The tilting head of a camera needs its back closed. The lens block inside gives off about 3 W, and some of that warmth should leave here. Datum: the tilt axis on the lens's centre line, x to the rear.

- The head's two shells meet at mid-height and end there at x = 45.2, with a section 68.4 wide, 72.2 high and corners of radius 20.2. A lip, 1.5 inside that outline, reaches 1.8 further back and must be held shut. For draft, the shells' ends lean forward by 0.6 degrees above and below mid-height, and their sides inward by 0.7.
- An aluminium plate inside, rear face at x = 44.6, has M2 threads at 11 mm to each side and 11 above and below the centre.
- A soft number plate, 31.7 square and 1.5 thick, sits in the middle of the back. It has four pegs, 5 across and 3 long, in line with those threads, and is changed by hand: a notch in its lower edge lets a fingernail under it.
- When the head tilts, a fixed surface passes 64 mm below the axis.
- White, no visible screws; 4,000 a year.

The cap is a visible shell with a rim, wells and vents, so it is moulded in PC-ABS to match the head.

Its rim slips over the lips of both shells and keeps them closed. The edge is bevelled by 1.7 mm: the corners then swing at 62.3 mm and clear the fixed surface by 1.7.

A square pad, about 45 across, stands out to x = 57.5. It holds a 32 mm pocket for the number plate. Four wells open into that pocket; the M2 screws sit at their bottom, at x = 47.2, and the plate's pegs plug them. Removing the plate gives access to the screws.

Warm air leaves through three slots, 9.1 x 1, in each side of the pad, where they hardly show from behind. They cost one slide on each side of the mould.

The model, in build123d:

```python
"""Rear cap."""

import math
from build123d import *

MOULD_DRAFT = 1
HEAD_W = 70
HEAD_H = 73.8
HEAD_CORNER = 21
HEAD_TAPER = 0.8
SEAM_DRAFT = 0.6
HEAD_X = (-57.2, 45.2)
LIP = (1.5, 2.8)
CAP_X, CAP_CHAMFER, PAD_X, PAD, PAD_CORNER = (49.8, 51.9), 1.7, (54.2, 57.5), (45.2, 43.6), 7
CAP_SLOT, CAP_SLOT_PITCH, CAP_SLOT_X = (9.1, 1), 11, 55.8
INSERT = (32, 4)
INSERT_T = 1.5
CAP_SCREW = (11, 11)
SPREADER_X = 42.6
SPREADER_T = 2
CUT = Mode.SUBTRACT


def tan(angle):
    return math.tan(math.radians(angle))


def corners(x, y):
    return [(-x, -y), (x, -y), (x, y), (-x, y)]


def turned(*profile, axis=Axis.Z):
    """A body of revolution from (radius, height) corners."""
    points = [(r, 0, h) if axis == Axis.Z else (h, 0, r) for r, h in profile]
    return Solid.revolve(Face(Wire.make_polygon(points)), 360, axis)


def peg(d, root, tip, draft=MOULD_DRAFT):
    """A drafted boss or core pin along z, d across at its tip."""
    return turned((0, root), (d / 2 + abs(tip - root) * tan(draft), root), (d / 2, tip), (0, tip))


def oblong(w, h, r, plane):
    with BuildSketch(plane) as outline:
        RectangleRounded(w, h, r) if r else Rectangle(w, h)
    return outline.sketch


def blend(*sections):
    """Straight walls from each section to the next."""
    return Solid.make_loft([s.face().outer_wire() for s in sections], ruled=True)


def block(w, h, r, root, tip, draft=MOULD_DRAFT, plane=Plane.XY):
    """A drafted rib, lug or core, w by h at its tip."""
    grow = abs(tip - root) * tan(draft)
    return blend(oblong(w + 2 * grow, h + 2 * grow, r and r + grow, plane.offset(root)), oblong(w, h, r, plane.offset(tip)))


def squircle(x, w, h, r):
    """A section across the head; its sides lean in above and below the middle, where the two shells meet, for the shells' draft."""
    lean = h / 2 * tan(0.7)
    with BuildSketch(Plane.YZ.offset(x)) as section:
        Polygon((w / 2, 0), (w / 2 - lean, h / 2), (lean - w / 2, h / 2), (-w / 2, 0), (lean - w / 2, -h / 2), (w / 2 - lean, -h / 2), align=None)
        fillet([v for v in section.vertices() if abs(v.Y) > 1], r)
    return section.sketch


def head_section(x, inset=0):
    inset += HEAD_TAPER * min(max((x - HEAD_X[0]) / (HEAD_X[1] - HEAD_X[0]), 0), 1)
    return squircle(x, HEAD_W - 2 * inset, HEAD_H - 2 * inset, HEAD_CORNER - inset)


def between_seams(more=0):
    """The length of the head's shells; their ends lean in above and below the middle, for draft."""
    front, rear, lean = HEAD_X[0] - more, HEAD_X[1] + more, HEAD_H * tan(SEAM_DRAFT)
    with BuildPart() as length:
        with BuildSketch(Plane.XZ):
            Polygon((front, 0), (front + lean, -HEAD_H), (rear - lean, -HEAD_H), (rear, 0), (rear - lean, HEAD_H), (front + lean, HEAD_H), align=None)
        extrude(amount=HEAD_W, both=True)
    return length.part


def along_x(shape, y=0, z=0):
    """A shape that was drawn along z, laid along x."""
    return Plane((0, y, z), (0, 1, 0), (1, 0, 0)) * shape


CAP_SEAT_X = SPREADER_X + SPREADER_T + 2.6


def cap_slots(inner, outer):
    """Cores for the three vents on one side of the pad."""
    with BuildPart() as cores:
        for k in (-1, 0, 1):
            add(block(CAP_SLOT[1], CAP_SLOT[0], 0.45, outer, inner, 0.5, Plane((CAP_SLOT_X, 0, k * CAP_SLOT_PITCH), (1, 0, 0), (0, 1, 0))))
    return cores.part


seam, (edge, shoulder), (foot, face), (size, corner) = HEAD_X[1], CAP_X, PAD_X, INSERT
pad = lambda x, size, r: squircle(x, size, size, r)
floor = face - INSERT_T
with BuildPart() as cap:
    add(blend(head_section(seam - 0.6), head_section(edge, 0.1), head_section(shoulder, CAP_CHAMFER), pad(foot, PAD[0], PAD_CORNER), pad(face - 0.5, PAD[1], PAD_CORNER - 0.8), pad(face, PAD[1] - 1.2, PAD_CORNER - 1.4)))
    add(between_seams(), mode=CUT)
    add(blend(head_section(seam - 0.6, LIP[0] - 0.15), head_section(edge - 0.7, LIP[0] - 0.03), head_section(shoulder - 1.6, CAP_CHAMFER + 0.9),
              pad(foot - 1.7, PAD[0] - 3, PAD_CORNER - 1.5), pad(face - 1.1, PAD[1] - 2.8, PAD_CORNER - 2.2)), mode=CUT)
    add(block(size + 3.2, size + 3.2, corner + 1.6, face - 1.1, floor - 1.5, plane=Plane.YZ))  # seat of the number insert
    add(block(size, size, corner, face, floor, plane=Plane.YZ), mode=CUT)
    for y, z in corners(*CAP_SCREW):
        add(along_x(peg(7.2, floor - 1, SPREADER_X + SPREADER_T), y, z))
        add([along_x(peg(4.4, floor, CAP_SEAT_X), y, z), along_x(peg(2.3, CAP_SEAT_X, SPREADER_X + SPREADER_T), y, z)], mode=CUT)
    vents = cap_slots(PAD[1] / 2 - 2.4, PAD[0] / 2 + 1)
    add([vents, vents.mirror(Plane.XZ)], mode=CUT)

result = cap.part
```
